- The last axis of a welding robot: it carries the torch and lets the torch cable, 30 mm across, pass through its middle.
- The cable's lower end sits inside the spindle in a boot 34 mm across, up to z = 68, and turns with it.
- Datum: the tool face, z = 0, with z upward into the gear case.
- Tool: socket for a 62 h6 pilot 6 mm high; M4 screws on a 56 mm circle, eight places; one 4 mm dowel on the same circle.
- Lower seal: 65 x 80 x 8, z = 38 to 46.
- Crossed roller bearing: 50 x 80 x 13, z = 52 to 65; inner ring 62 mm across.
- Gear: shrunk on above the bearing, bore 49.95 mm, up to z = 75.4.
- Upper seal: 45 x 55 x 4, z = 79 to 83. The case ends at z = 85.
- A 5 mm key, used for zeroing, enters the side at z = 29.
- Load: 4 kg at the tool, 12 N m peak, 600°/s.
- 800 a year.

Everything sits on one axis, so I turn the spindle from hollow 42CrMo4 bar in steps that shrink upward: 65, 58, 50 and 45 mm. Seals, bearing and gear then all slide on from the top or over the lower end. The seals need help, though: a square step at z = 6 or the key's hole at z = 29 would cut the lower lip, and a top chamfer of only 0.4 mm the upper one, and they would leak. So the lower end keeps the pilot's 62 mm, which the lower lip hardly touches, past the hole and up to z = 33. From there a 30° cone spreads the lip to 65 mm by z = 35.6, below its seal. A like cone narrows the top from 45 to 42 mm; it starts at z = 81.9, clear of the upper lip, which runs at about z = 80. The key's hole is deburred, and neither seal needs a mounting sleeve.

The bore is 40 mm. It leaves the cable 5 mm all round to bend and twist above its boot, leaves the boot 3 mm, and still keeps 2.5 mm of wall under the upper lip, 1 mm at the tip of the cone and 5 mm under the bearing. With 4 kg and 12 N m, that is ample.

The 58 mm step supports the bearing's inner ring without touching the outer one. The journal is 50.01 mm, a light interference for the bearing and 0.06 mm for the gear. The bearing seat and both seal lands are induction-hardened to about 55 HRC and ground, since dust at the lips would score soft steel.

The tool face has eight M4 threads 9 mm deep and a reamed dowel hole. The 62 mm end is held to h6 over its first 6 mm, as the tool's pilot. A 5 mm blind hole, 4 mm deep from the 62 mm side, takes the zeroing key. The top ends at z = 84.5, just below the case.

The part in CadQuery (millimetres):

```python
"""Spindle. Tool flange: pilot 62, 8 x M4 on 56, dowel 4.

z points up, as in the brief, but z = 0 is the wrist's bend axis: the tool face lies at z = -220.
"""

import math
import cadquery as cq

WRIST_LENGTH = 220
PITCH = 0.7  # M4
GEAR_CASE_TOP = -135
GEAR_CASE_UNDER = -170
ZERO_KEY = 5
SPINDLE_BEARING = (50, 80, 13, 64.3, 3.5)
TOP_SEAL = (45, 55, 4)
J6_TEETH_TOP = -144.6
SPINDLE_SEAT = -155
LID_UNDER = -182
SPINDLE_BORE, SPINDLE_D, FLANGE_PILOT, FLANGE_CIRCLE = 40, 65, 62, 56
SPINDLE_JOURNAL = SPINDLE_BEARING[0] + 0.01  # k5


def bevelled(corners, size):
    """Chamfers each outer corner of a turned profile that runs anticlockwise."""
    spots, result = [cq.Vector(*c) for c in corners], []
    for before, here, after in zip(spots[-1:] + spots, spots, spots[1:] + spots):
        outer = (here - before).cross(after - here).z > 0
        result += [here + (other - here).normalized() * size for other in (before, after)] if outer else [here]
    return [(p.x, p.y) for p in result]


def revolved(profile):
    """Revolves corners (radius, height) about z."""
    return cq.Workplane("XZ").polyline(profile).close().revolve(360, (0, 0), (0, 1))


def point_length(d):
    return d / 2 * math.tan(math.radians(20))


def drilled(d, depth):
    return revolved([(0, -depth - point_length(d)), (d / 2, -depth), (d / 2, 0.5), (0, 0.5)])


def reamed(d, depth):
    return drilled(d - 0.2, depth + 1).union(cq.Workplane("XY").workplane(offset=-depth).circle(d / 2).extrude(depth + 0.5))


def threaded(m, depth):
    return drilled(m - PITCH, depth + 2 * PITCH).union(cq.Workplane("XY").workplane(offset=-depth).circle(m / 2).extrude(depth + 0.5))


CONE_RISE, CONE_LENGTH = 1.5, 2.6  # 30 degrees, to spread the seals' lips
CONE_FOOT, SPINDLE_TOP = LID_UNDER - 5, GEAR_CASE_TOP - 0.5  # the lower cone starts above the zeroing key's hole
SPINDLE = bevelled([
    (SPINDLE_BORE / 2, -WRIST_LENGTH),
    (FLANGE_PILOT / 2, -WRIST_LENGTH),
    (FLANGE_PILOT / 2, CONE_FOOT),
    (SPINDLE_D / 2, CONE_FOOT + CONE_LENGTH),
    (SPINDLE_D / 2, GEAR_CASE_UNDER - 1),
    (58 / 2, GEAR_CASE_UNDER - 1),
    (58 / 2, SPINDLE_SEAT - SPINDLE_BEARING[2]),
    (SPINDLE_JOURNAL / 2, SPINDLE_SEAT - SPINDLE_BEARING[2]),
    (SPINDLE_JOURNAL / 2, J6_TEETH_TOP + 1),
    (TOP_SEAL[0] / 2, J6_TEETH_TOP + 1),
    (TOP_SEAL[0] / 2, SPINDLE_TOP - CONE_LENGTH),
    (TOP_SEAL[0] / 2 - CONE_RISE, SPINDLE_TOP),
    (SPINDLE_BORE / 2, SPINDLE_TOP),
], 0.4)

tool_face = cq.Plane(origin=(0, 0, -WRIST_LENGTH), xDir=(1, 0, 0), normal=(0, 0, -1))
key_face = cq.Plane(origin=(FLANGE_PILOT / 2, 0, LID_UNDER - 9), xDir=(0, 1, 0), normal=(1, 0, 0))

tool_screws = cq.Workplane(tool_face).polarArray(FLANGE_CIRCLE / 2, 22.5, 360, 8).eachpoint(threaded(4, 9).val(), True)
dowel_hole = cq.Workplane(tool_face).pushPoints([(FLANGE_CIRCLE / 2, 0)]).eachpoint(reamed(4, 6).val(), True)
# hole for the zeroing key
key_hole = cq.Workplane(key_face).pushPoints([(0, 0)]).eachpoint(drilled(ZERO_KEY, 4).val(), True)

result = revolved(SPINDLE).cut(tool_screws).cut(dowel_hole).cut(key_hole)
```
